- Front half of the lagging round a frame-shaped water vessel.
- Datum: the joint with the rear half, the centre line, and the floor on which the lagging stands.
- Vessel: 220 wide, 310 high, from 16 above the floor, reaching 34 forward of the joint. Its window, 132 x 252, is centred 174 up; two fans, 120 x 240 together, pass through it.
- A gate mark up to 1 mm proud sits at the middle of the vessel's underside.
- With water and valves the vessel weighs about 2.5 kg, and it stands on the lagging.
- Four necks rise on the joint plane. Where they pass the lagging, those at ±35.5 are 30.6 mm thick, and those at ±87.5 widen from 30.6 to 33.25 mm.
- To the front pass two nuts, 22 over corners, at ±102.5 and 299 up; two 8.5 mm bosses at ±25 and a 5 mm probe lead at −55, all 313 up.
- A fan panel lies 41 forward of the joint.
- The floor is 249 wide.
- Water from 10 °C, air to 50 °C. 4,000 a year.

This shell has to keep warm air off a cold vessel, and with the rear half it bears the full vessel, about 2.5 kg, which is little for a foot 220 wide. Moulded bead foam does that in one shot, with every recess in place; cut sheets would leave joints where water condenses.

The fan panel fixes the front wall at 7 mm. With foam of 0.036 W/mK, 0.035 m² and 40 K, it lets in 0.036 / 0.007 x 0.035 x 40 = 7 W.

Beads need about 5 mm to fill a wall, and the lining round the fans has that. Only beside the nuts' holes are 4 mm left. The sides are nearly 9 mm, and the foot under the vessel is 16.

A groove 14 wide and 1.5 deep clears the gate mark, so the vessel beds flat. Nuts, bosses and probe lead get holes of 23, 9.5 and 6.5 mm, which widen to the front by 1° for the mould. The necks lie half in this shell, so it closes round them without threading. The beds at ±87.5 are 33.65 mm wide, to clear the necks where they widen. The same width at ±35.5 would leave (33.65 - 30.6) / 2 = 1.5 mm of air round the necks, and water can condense there. So those two beds are 31 mm, which leaves (31 - 30.6) / 2 = 0.2 mm. The rear half's designer is asked for 31 mm at ±35.5 too.

CAD program (CadQuery, mm):

```python
"""Front insulation. The front is toward -y; the joint lies at y = 163, the floor at z = 6."""

import math
import cadquery as cq

SIDES = (-1, 1)
WALL, DRAFT = 3, 1
FOOT_H = 3
PORT_X = 35.5
PORT_Y = 163
G1 = 33.25
NECK_D = 30.6  # the necks at PORT_X, where they pass the lagging
VESSEL_W = 220
VESSEL_LOW = 22
VESSEL_TOP = 332
VESSEL_FRONT = 129
COLUMN_X = 87.5
FOAM_W, FOAM_FRONT, FOAM_TOP = 238, 122, 338
FAN = 120
FANS_Z = 180
COIL_R = 15
COIL_PITCH = 20
COIL_TURNS = 13.25
COIL_Z = 40
RELIEF_W = 14
RELIEF_H = 1.5
GLAND_X = COLUMN_X + COIL_R
GLAND_Z = COIL_Z + COIL_PITCH * COIL_TURNS
HEADER_Z = 319
HANGER_X = 25
PROBE_X = -55


def rounded(width, height, r):
    outline = cq.Sketch().rect(width, height)
    return outline.vertices().fillet(r) if r else outline


def block(width, height, r, z, depth, draft):
    """A rounded block centred at z, from PORT_Y toward the front, drawn in by the draft."""
    inset = depth * math.tan(math.radians(draft))
    back = rounded(width, height, r)
    front = rounded(width - 2 * inset, height - 2 * inset, r - inset if r else 0)
    return (
        cq.Workplane("XZ", origin=(0, PORT_Y, z))
        .placeSketch(back, front.moved(cq.Location(cq.Vector(0, 0, depth))))
        .loft(ruled=True)
    )


def post(d, height, draft=DRAFT):
    return cq.Solid.makeCone(d / 2, d / 2 - height * math.tan(math.radians(draft)), height)


def vessel(grow):
    depth = PORT_Y - VESSEL_FRONT
    body = block(
        VESSEL_W + 2 * grow,
        VESSEL_TOP - VESSEL_LOW + 2 * grow,
        5.5 + grow,
        (VESSEL_LOW + VESSEL_TOP) / 2,
        depth,
        0.6,
    )
    # clears the gate mark under the vessel
    relief = block(RELIEF_W, 2 * RELIEF_H, 1, VESSEL_LOW, depth, 0.6)
    fans = block(FAN + 12 - 2 * grow, 2 * FAN + 12 - 2 * grow, 8 - grow, FANS_Z, depth, -0.6)
    return body.union(relief).cut(fans)


def neck_beds(x, d):
    return (
        cq.Workplane("XY", origin=(0, PORT_Y, VESSEL_TOP - 1))
        .pushPoints([(s * x, 0) for s in SIDES])
        .circle(d / 2 + 0.2)
        .extrude(10)
    )


foam_low = FOOT_H + WALL
shell = (
    block(FOAM_W, FOAM_TOP - foam_low, 0, (foam_low + FOAM_TOP) / 2, PORT_Y - FOAM_FRONT, DRAFT)
    .cut(vessel(0.1))
    .cut(block(FAN + 1, 2 * FAN + 1, 3, FANS_Z, 50, -0.6))
    .cut(neck_beds(PORT_X, NECK_D))
    .cut(neck_beds(COLUMN_X, G1))
)

for xs, z, d in (((-GLAND_X, GLAND_X), GLAND_Z, 23), ((-HANGER_X, HANGER_X), HEADER_Z, 9.5), ([PROBE_X], HEADER_Z, 6.5)):
    for x in xs:
        hole = post(d, 10, -DRAFT).moved(cq.Workplane("XZ", origin=(x, VESSEL_FRONT, z)).plane.location)
        shell = shell.cut(cq.Workplane(obj=hole))

result = shell
```
